Inside an air-shower cabinet, an upright wall parts unfiltered air from clean air and gives the H14 filter its seat. Any leak past the filter spoils the booth. Sizes in mm, heights from the floor.

- Bounds: end sheets 997.6 apart, a bulkhead at 620 below, a deck at 1988.8 above. The deck's rim hangs down to 1970 along both end sheets.
- Filter: 610 x 610, on the chamber side, centred across the wall and 1280 up. Its gasket is 20 wide, along the filter's edge.
- A frame round the filter is joined to the same side, and the heels of four clamps press on it there.
- Two ribs cross the back, 915 and 1645 up.
- Pressure difference: up to 500 Pa, higher behind.
- The seat must stay flat enough for a gasket squeezed from 6 to 4.
- Quantity: 240 a year, without press tools.

A hole beside the filter would let dirty air round it, so the wall has one opening only, 570 x 570. That leaves the gasket its full 20 of seat all round. Frame and clamps have to manage without holes here.

The wall is a tray of DC01, laser cut, folded and powder-coated with the cabinet. Its four flanges are 20 deep and point to the pressure side. The seat side stays flat for gasket and frame, and the flanges give a lap for welding to the end sheets, bulkhead and deck. Near the top, the two side flanges stop at 1969, just under the deck's hanging rim, which would otherwise foul them.

The folds leave the tray's corners open: 3 x 3 at the bottom, and at the top a slit 3 - 1.2 = 1.8 wide and 19 high beside the deck's 1.2 rim. Dirty air would pass there and through the seams between the welds. So after coating, fillets of silicone sealant, 6 on each leg, are laid all round the back and round the clean space in front. Without them the wall leaks.

At 500 Pa, wall and filter together take 500 x 0.998 x 1.369 = 683 N. I chose 1.5 mm sheet. It is (1.5/1.2)³ = 1.95 times as stiff as 1.2, which helps the seat stay flat under the clamps. The ribs hold the wide areas above and below the filter.

The model, in build123d:

```python
"""Filter wall. Seat for a 610 x 610 HEPA filter, between the pressure plenum and the clean one; it has no hole but the filter's

Drawn lying flat: y is up, and the origin is the wall's middle, 1304.4 above the floor.
The seat side is z = 0, and the flanges point to +z, the pressure side.
"""

from build123d import *

HEIGHT = 2140
DEPTH = 1000
ROOF_H = 150
CABINET_H = HEIGHT - ROOF_H
SKIN = 1.2
PANEL = 1.5
FLANGE = 20
BULKHEAD_Z = 620
PLENUM_H = CABINET_H - SKIN - BULKHEAD_Z
PLENUM_Z = BULKHEAD_Z + PLENUM_H / 2
HEPA = 610
HEPA_RIM = 20
HEPA_FACE = (HEPA - 2 * HEPA_RIM,) * 2
HEPA_Z = 1280


def cut_out(width, height, at=Location(), depth=10, corner=0):
    """A rectangular opening in the piece in work."""
    with BuildSketch(mode=Mode.PRIVATE) as opening:
        RectangleRounded(width, height, corner) if corner else Rectangle(width, height)
    extrude(at * opening.sketch, depth, both=True, mode=Mode.SUBTRACT)


def outline(corners):
    """A sketch through corners (x, y) or (x, y, radius), listed anticlockwise."""
    with BuildSketch(mode=Mode.PRIVATE) as shape:
        Polygon(*[corner[:2] for corner in corners], align=None)
        for x, y, radius in [corner for corner in corners if len(corner) == 3]:
            fillet(shape.vertices().sort_by_distance((x, y, 0))[0], radius)
    return shape.sketch


def folded(points, gauge, radii=None):
    """Section of folded sheet. The points run along one face, the metal lies to their left; inside radii of one gauge."""
    points = [Vector(*point) for point in points]
    normals = [(b - a).normalized().rotate(Axis.Z, 90) for a, b in zip(points, points[1:])]
    near, far = [], []
    for k, point in enumerate(points):
        before, after = normals[max(k - 1, 0)], normals[min(k, len(normals) - 1)]
        other = point + (before + after) * (gauge / (1 + before.dot(after)))
        near.append((point.X, point.Y))
        far.append((other.X, other.Y))
        if 0 < k < len(points) - 1:
            radius, left = radii[k - 1] if radii else gauge, before.cross(after).Z > 0
            near[-1] += (radius + gauge * left,)
            far[-1] += (radius + gauge * (not left),)
    return outline(near + far[::-1])


def flanged(corners, folds, depth, gauge):
    """A flat on z = 0 with a flange folded up beyond each of its edges in folds (anticlockwise, from and to)."""
    with BuildPart(mode=Mode.PRIVATE) as sheet:
        extrude(outline(corners), gauge)
        section = folded([(-gauge, 0), (2 * gauge, 0), (2 * gauge, depth)], gauge)
        for start, end in folds:
            back = Vector(*start) - Vector(*end)
            plane = Plane(end, x_dir=back.rotate(Axis.Z, 90), z_dir=back)
            extrude(plane * section, back.length, dir=back.normalized())
    return sheet.part


def pan(length, width, depth, gauge, side_relief=0, top_relief=0):
    """A tray with four flanges, by its outside sizes; reliefs shorten the side or top flanges at the two top corners."""
    x, y = length / 2 - 2 * gauge, width / 2 - 2 * gauge
    folds = [((-x, -y), (x, -y)), ((x, -y), (x, y - side_relief)), ((x - top_relief, y), (top_relief - x, y)), ((-x, y - side_relief), (-x, -y))]
    return flanged([(-x, -y), (x, -y), (x, y), (-x, y)], folds, depth, gauge)


with BuildPart() as wall:
    add(pan(DEPTH - 2 * SKIN, PLENUM_H, FLANGE, PANEL, side_relief=FLANGE - 3.5))
    cut_out(*HEPA_FACE, Pos(0, HEPA_Z - PLENUM_Z), corner=2)

result = wall.part
```
